The left forearm of a toy fighting robot is a hollow shell in two halves that meet on a vertical plane; this is the front one. Measured up from the wrist's edge and sideways from the hand's vertical axis, it must hold a lamp dome of 43 mm with a 47 mm flange from 2.9 to 4.5 mm height and a 4 mm wide key on the outer side below it, and a 1.6 mm lamp board lying level at 15.5 mm, whose 10 mm wide tongue points forward to 26 mm from the axis with shoulders at 20.8 mm. The upper arm comes in from above as a 32 mm tube, 1 mm outboard of the axis, ending at 39.8 mm, with a 5.5 mm hole in its front at 45.8 mm, and above 54.5 mm it curves in toward the body on a radius of 36.5 mm; the elbow must not move when a child forces the arm until a clutch slips at 0.3 N m about the shoulder. A year takes 100,000.

Everything inside is trapped between the two halves, so this half is mostly seats. It is white ABS with a 2 mm wall, moulded with its rim on the closing plane, so that all seats open toward the core.

At the elbow a screw boss runs through the upper arm's 5.5 mm hole. The same boss that takes the closing screw thus stops the forearm from turning or sliding off. Three more bosses close the corners; all four take screws from behind, so none shows at the front.

At the wrist the shell's end wall and a rib above it form a groove for the dome's flange, and a notch takes its key. Both sides of the groove lean in with their draft, so at its deepest the flange has 0.09 mm of play below and 0.16 mm above. The lower of the program's two ribs is buried in the end wall. The lamp board's tongue enters a hollow post with a mouth of 1.8 × 10.2 mm, so the board needs no screw.

The raised guard on the outer side runs up past the elbow, where the shell no longer backs it, so two 1.2 mm ribs stand inside it.

CAD program (build123d, mm):

```python
"""Left forearm front, built on its closing plane: X runs outboard from the robot's middle, Y up from the floor and
Z forward. The hand's axis is at X = 118 and the wrist's edge at Y = 160.5."""

import math
from functools import cache
from build123d import *

WALL = 2
RIB = 1.2
DRAFT = 1
PIN_DRAFT = 0.6  # bosses, ribs and bores
FAR = 60  # beyond the deepest shell
FRONT, REAR = "front", "rear"
PILOT_D, PILOT_DEEP, CLEAR_D = 1.8, 18, 2.6
BOSS_D, SPIGOT_H = 4.8, 0.8  # the boss's tip is the pilot that locates the other half
WELL_D, WELL_BOSS_D, WELL_FLOOR = 4.9, 7.4, 2.4
ROUND_BOW = ((1, 0), (1, 0.45), (0.765, 0.9), (0.295, 1.2))  # control points of a quarter ellipse
SECTIONS = 20
BEVEL, BEVEL_STEP = 38, 11  # the edge of an armour plate


def both(half):
    """A symmetric outline from its +X half."""
    return [*half, *((-x, y) for x, y in reversed(half) if x)]


def oblong(x0, x1, y0, y1):
    return [(x0, y0), (x1, y0), (x1, y1), (x0, y1)]


BOARD_T = 1.6
ARM_X, ARM_R, ELBOW_BEND, ELBOW_Z = 119, 16, 36.5, 215
WRIST_Z, CUFF_Z, CUFF_R = 160.5, 219, 18.3
FOREARM_ROWS = [(WRIST_Z + 0.4, 90.5, 148, 27.5, 0.15), (174, 88.5, 149.5, 30, 0.2), (188, 88, 150, 31, 0.22), (202, 89.5, 148.5, 29.7, 0.22), (209, 92, 146, 27, 0.15), (214, 96, 142, 23, 0.1)]
GUARD_ROWS = [(WRIST_Z, 88.5, 152, 29.5, 0.25), (174, 86.5, 152.5, 31.8, 0.3), (188, 86, 152.5, 32.7, 0.32), (214, 90, 149.5, 29.8, 0.38), (236, 96, 143.5, 24, 0.6), (249, 100, 137.5, 20.5, 0.9)]
GUARD_EDGE = [(133.5, 213), (116, 200.3), (116, 178.3), (126.5, 170.8), (130, 155), (160, 155)]
GUARD, GUARD_HOLLOW = [*GUARD_EDGE, (160, 255), (131, 255), (132.5, 218)], [*GUARD_EDGE, (160, 249), (121, 249), (121, 219.5), (133.3, 219.5)]
GUARD_TAB, GUARD_TAB_HALF = [(150.6, WRIST_Z + 1), (152.9, WRIST_Z + 1), (153.4, 177), (150.6, 177)], 8
GUARD_RIBS = [oblong(x, 150, z, z + RIB) for x, z in ((137, 232), (135, 241))]
ARM_PAD = [(81, 165.5), (93, 165.5), (94, 171.5), (103.5, 179), (103.5, 192), (95, 196), (95, 208.5), (81, 208.5)]
ELBOW_PIN = (ARM_X, 206.3)
FOREARM_SCREWS = [ELBOW_PIN, (140.5, 204), (142, 169.3), (95.5, 169.3)]
HAND_X, HAND_R, HAND_FLANGE_R, HAND_FLANGE = 118, 21.5, 23.5, (163.4, 165)
LAMP_Z = 176
LAMP_SEAT = 21
CAM_R, CAM_LIFT, CAM_Z, CAM_T = 12.9, 4.5, 171.9, 3
LAUNCHER_DRIVE_Z = 190.2
CASE_END = 24.6
TENON_Y = -4.2
TENON_W = 10
TENON_HALF = 2.2
LEAF_CREST = 4.1
LEAF_PRESS = 1
HOME_Y, HOME_Z = CAM_R + CAM_LIFT - LEAF_PRESS + LEAF_CREST, CAM_Z + CAM_T / 2  # seat of a switch that only the right forearm has


def tan(angle):
    return math.tan(math.radians(angle))


def polar(radius, angle, centre=(0, 0)):
    return centre[0] + radius * math.cos(math.radians(angle)), centre[1] + radius * math.sin(math.radians(angle))


def inset(points, t):
    """The polygon with every side moved in by t."""
    ring = [Vector(*p) for p in points]
    turn = math.copysign(1, sum(a.cross(b).Z for a, b in zip(ring, ring[1:] + ring[:1])))
    normals = [Vector(0, 0, turn).cross(b - a).normalized() for a, b in zip(ring, ring[1:] + ring[:1])]
    return [p + (m + n) * (t / (1 + m.dot(n))) for p, m, n in zip(ring, normals[-1:] + normals, normals)]


def foot_of(t):
    """A room reaches a little past the parting plane."""
    return -0.5 if t > 0 else 0


def block(points, top, t=0, bevel=0, radius=0, base=None, draft=DRAFT):
    """A drafted pad on an outline, less t all round, with rounded corners and a bevelled top edge."""
    base, top, bevel = foot_of(t) if base is None else base, top - t, max(bevel - 0.6 * t, 0)
    levels = [(base, 0), (top - bevel, 0), (top, bevel)] if bevel else [(base, 0), (top, 0)]
    rims = []
    for z, extra in levels:
        lean = t + extra + (z - max(base, 0)) * tan(draft)
        rim = Wire.make_polygon([p + Vector(0, 0, z) for p in inset(points, lean)])
        rims.append(rim.fillet_2d(max(radius - lean, 0.5), rim.vertices()) if radius else rim)
    return Solid.make_loft(rims, ruled=True)


def rib(points, tip=0, top=FAR):
    """A rib that grows from its tip toward the shell."""
    return block(points, top, base=tip, draft=-PIN_DRAFT)


def notch(points, depth, draft=DRAFT):
    """An opening in the rim of a half shell."""
    return block(points, depth, base=-2, draft=draft)


def peg(at, d, z0, z1, draft=0):
    """A round pin along Z, d across at z0; with draft it narrows toward z1."""
    start = Plane((*at, z0), x_dir=(0.6, 0.8, 0), z_dir=(0, 0, z1 - z0))
    length = abs(z1 - z0)
    return Solid.make_cone(d / 2, d / 2 - length * tan(draft), length, start) if draft else Solid.make_cylinder(d / 2, length, start)


def turned(profile, at=(0, 0), angle=None):
    """A profile of (radius, length) revolved about Z, or about a line in the parting plane that runs at an angle."""
    with BuildPart() as body:
        with BuildSketch(Plane.XZ):
            Polygon(*profile, align=None)
        revolve(axis=Axis.Z)
    frame = Plane((*at, 0)) if angle is None else Plane((*at, 0), x_dir=(0, 0, -1), z_dir=(*polar(1, angle), 0))
    return body.part.solid().moved(frame.location)


def roller(at, angle, d, start, end):
    """A plain cylinder that lies in the parting plane."""
    return turned([(0, start), (d / 2, start), (d / 2, end), (0, end)], at, angle)


def upper(solid, t=0):
    """What lies on the mould's side of the parting plane."""
    return solid.split(Plane.XY.offset(foot_of(t)), keep=Keep.TOP)


def row_at(rows, s):
    """The row at s, on curves through the given rows that never overshoot them."""
    rates = [[(v - u) / (b[0] - a[0]) for u, v in zip(a, b)] for a, b in zip(rows, rows[1:])]
    slopes = [rates[0], *([2 * p * q / (p + q) if p * q > 0 else 0 for p, q in zip(a, b)] for a, b in zip(rates, rates[1:])), rates[-1]]
    k = sum(s > row[0] for row in rows[1:-1])
    step = rows[k + 1][0] - rows[k][0]
    f = (s - rows[k][0]) / step
    return [(1 + 2 * f) * (1 - f) ** 2 * a + f * (1 - f) ** 2 * step * p + f * f * (3 - 2 * f) * b + f * f * (f - 1) * step * q
            for a, b, p, q in zip(rows[k], rows[k + 1], slopes[k], slopes[k + 1])]


def bow(s, x0, x1, depth, full, tilt):
    """One section of a hull: an arch from x0 to x1; full is 0 for an ellipse and 1 for nearly square."""
    quarter = [(u + (1 - u) * full, v + (1.2 - v) * full * bool(v)) for u, v in ROUND_BOW]
    crown = sum(math.comb(7, k) * v for k, (u, v) in enumerate(quarter)) / 64
    points = []
    for u, v in both(quarter):
        rise = (depth + 1) * v / crown
        points.append(Vector((x0 + x1) / 2 + u * ((x1 - x0) / 2 - (rise - 1) * tan(DRAFT)), s + (rise - 1) * tilt, rise - 1))
    return Wire([Edge.make_bezier(*points), Edge.make_line(points[-1], points[0])])


def hull(rows, t=0, ruled=False, open_top=False, coved=False):
    """A smooth half body along Y through rows (y, x0, x1, depth, full), less t all round, with drafted ends."""
    first, last = rows[0][0] + max(t, 0), rows[-1][0] + max(t, 0) * (0.5 if open_top else -1)
    stations = [first, *(row[0] for row in rows[1:-1]), last] if ruled else [first + (last - first) * k / (SECTIONS - 1) for k in range(SECTIONS)]
    sections = []
    for s in stations:
        (_, x0, x1, depth, full), before, after = row_at(rows, s), row_at(rows, s - 0.5), row_at(rows, s + 0.5)
        less = [t * min(math.hypot(1, b - a), 2) for a, b in zip(before, after)]
        tilt = tan(DRAFT) * (first + last - 2 * s) / (last - first)
        sections.append(bow(s, x0 + less[1], x1 - less[2], depth - less[3], full, tilt))
    body = Solid.make_loft(sections, ruled)
    if coved and t == WALL:  # a room's floor is rounded into its wall
        body = body.fillet(WALL / 2, body.faces().sort_by(Axis.Y)[0].edges().sort_by(SortBy.LENGTH)[-1:])
    return upper(body, t)


def height_of(body, at):
    return max((point.Z for point, _ in body.find_intersection_points(Axis((*at, 0), (0, 0, 1)))), default=0)


def bevelled(outline, body, proud):
    """A drafted prism on an outline, whose sides lean in where they rise out of a body."""
    points = [(a[0] + (b[0] - a[0]) * k / steps, a[1] + (b[1] - a[1]) * k / steps)
              for a, b in zip(outline, outline[1:] + outline[:1]) for steps in [math.ceil(math.dist(a, b) / BEVEL_STEP)] for k in range(steps)]
    edges = []
    for at, inside in zip(points, inset(points, 1)):
        height, inward = height_of(body, at), inside - Vector(at)
        low, high, lean = max(height, 8) - 1.5, max(height, 8) + proud + 1.5, tan(BEVEL if height > 8 else DRAFT)
        foot, top = -1.5 * lean, (proud + 1.5) * lean
        edges.append([Vector(*at, z) + inward * offset for z, offset in ((-2, foot - low * tan(DRAFT)), (low, foot), (high, top), (FAR, top + (FAR - high) * tan(DRAFT)))])
    return Solid.make_loft([Wire.make_polygon(level) for level in zip(*edges)], ruled=True)


def skin_of(bodies, t=0, recesses=()):
    """The bodies joined, on the mould's side of the parting plane."""
    with BuildPart() as skin:
        add(bodies[0])
        add(bodies[1:])
        if recesses:
            add(recesses, mode=Mode.SUBTRACT)
        split(bisect_by=Plane.XY.offset(foot_of(t)), keep=Keep.TOP)
    return skin.part


def less(body, cuts):
    with BuildPart() as rest:
        add(body)
        add(cuts, mode=Mode.SUBTRACT)
    return rest.part


def bosses(spots, d=BOSS_D, tip=-1):
    """Screw bosses, which stand in a shell's room and grow toward its wall."""
    return [peg(at, d, tip, FAR, -PIN_DRAFT) for at in spots]


def spigots(spots):
    """The tips of the bosses, which enter the other half."""
    r = BOSS_D / 2 - 0.1
    return [turned([(0, -SPIGOT_H), (r - 0.3, -SPIGOT_H), (r, 0.3 - SPIGOT_H), (r, 0), (0, 0)], at) for at in spots]


def pilots(spots, room, tip=-SPIGOT_H):
    """Blind holes for tapping screws, cored down to the wall."""
    return [peg(at, PILOT_D + 0.1, tip - 0.1, min(height_of(room, at) - 0.6, tip + PILOT_DEEP), PIN_DRAFT) for at in spots]


def screw_wells(spots, tip=0):
    """The well for the head, the clearance hole, and at the parting plane the seat for the other half's boss."""
    seat = [(CLEAR_D / 2, tip - 1)] if tip else [(BOSS_D / 2, -1), (BOSS_D / 2, SPIGOT_H), (CLEAR_D / 2, SPIGOT_H)]
    floor = tip + WELL_FLOOR
    return [turned([(0, tip - 1), *seat, (CLEAR_D / 2, floor), (WELL_D / 2, floor), (WELL_D / 2 + (FAR - floor) * tan(PIN_DRAFT), FAR), (0, FAR)], at) for at in spots]


def half_shell(outside, room, boss_at=(), well_at=(), standing=(), cuts=(), wall_added=()):
    """The outside less the room, with screw bosses or wells, what else stands in the room, and openings."""
    with BuildPart() as shell:
        add(outside)
        if wall_added:
            add(wall_added)
        add(less(room, [*bosses(boss_at), *bosses(well_at, WELL_BOSS_D), *standing]), mode=Mode.SUBTRACT)
        if boss_at:
            add(spigots(boss_at))
        add([*pilots(boss_at, room), *screw_wells(well_at), *cuts], mode=Mode.SUBTRACT)
    return shell.part


def screwed(side, spots, well_side=REAR):
    """Screws go in from one side: that half has the wells, the other the bosses."""
    return {"well_at" if side == well_side else "boss_at": spots}


def arm_bend(radius):
    """The curved tube from the shoulder ball to the elbow."""
    centre = (ARM_X - ELBOW_BEND, ELBOW_Z, 0)
    section = Face(Wire.make_circle(radius, Plane((ARM_X, ELBOW_Z, 0), x_dir=(0, 0, -1), z_dir=(0, 1, 0))))
    return Solid.revolve(section, 92, Axis(centre, (0, 0, 1)))


@cache
def forearm_skin(t):
    cuff = turned([(0, 206), (CUFF_R - t, 206), (CUFF_R - t, CUFF_Z - 0.5 - t), (0, CUFF_Z + 0.5 - t)], (ARM_X, 0), 90)
    bodies = [hull(FOREARM_ROWS, t), hull(GUARD_ROWS, t) & (block(GUARD_HOLLOW, FAR, WALL + 0.2, base=-1) if t else bevelled(GUARD, hull(GUARD_ROWS[:4], 1.8, open_top=True), 1.8)), cuff]
    if not t:
        bodies += [hull(GUARD_ROWS) & bevelled(ARM_PAD, bodies[0], 2.5), block(GUARD_TAB, GUARD_TAB_HALF, draft=4)]
    return skin_of(bodies, t)


def tenon_socket(at, angle, thick=2 * TENON_HALF, seat=CASE_END + 0.1, deep=8):
    """A hollow post that takes a gearbox's tenon or a board's tongue, and its mouth."""
    mouth = oblong(-thick / 2 - 0.1, thick / 2 + 0.1, -TENON_W / 2 - 0.1, TENON_W / 2 + 0.1)
    place = Pos(*at) * Rot(Z=angle)
    return place * rib([(p.X, p.Y) for p in inset(mouth, -RIB)], seat), place * block(mouth, seat + deep, base=seat - 0.5, draft=PIN_DRAFT)


def forearm_openings():
    return [roller((ARM_X, 0), 90, 2 * ARM_R + 0.3, ELBOW_Z - 4.5, ELBOW_Z), arm_bend(ARM_R + 0.15) & block(oblong(90, 145, ELBOW_Z - 1, 226), FAR, base=-FAR, draft=0),
            roller((HAND_X, 0), 90, 2 * HAND_R + 0.3, WRIST_Z - 2, HAND_FLANGE[0] + 0.5), notch(oblong(HAND_X, HAND_X + HAND_FLANGE_R + 0.3, WRIST_Z - 2, HAND_FLANGE[0] + 0.5), 2.15),
            notch(oblong(ARM_X + 10, ARM_X + 19, ELBOW_Z - 5, ELBOW_Z + 8), 9.8)]


@cache
def forearm(side, launcher):
    """Serves both forearms. With launcher False it is the left one, whose post takes the lamp board's tongue."""
    post, mouth = (tenon_socket((HAND_X - TENON_Y, LAUNCHER_DRIVE_Z), 90, deep=4) if launcher else tenon_socket((HAND_X, LAMP_Z), 90, BOARD_T, LAMP_SEAT, 6))
    low, high = HAND_FLANGE
    groove = [rib(oblong(HAND_X - 12, HAND_X + 12, z0, z1), 15) - roller((HAND_X, 0), 90, 2 * (HAND_R - 0.6), z0 - 1, z1 + 1) for z0, z1 in ((WRIST_Z + 1.5, low - 0.25), (high + 0.25, high + 1.85))]  # for the hand's flange
    pad = [rib(oblong(HAND_X - 15.5, HAND_X - 8.5, HOME_Z - 1.2, HOME_Z + 1.2), HOME_Y)] if launcher and side == REAR else []
    with BuildPart() as half:
        add(half_shell(forearm_skin(0), forearm_skin(WALL), **screwed(side, FOREARM_SCREWS), standing=[post, *(rib(outline, -1) for outline in GUARD_RIBS), *groove, *pad], cuts=[mouth, *forearm_openings()]))
    return half.part


result = forearm(FRONT, False)
```
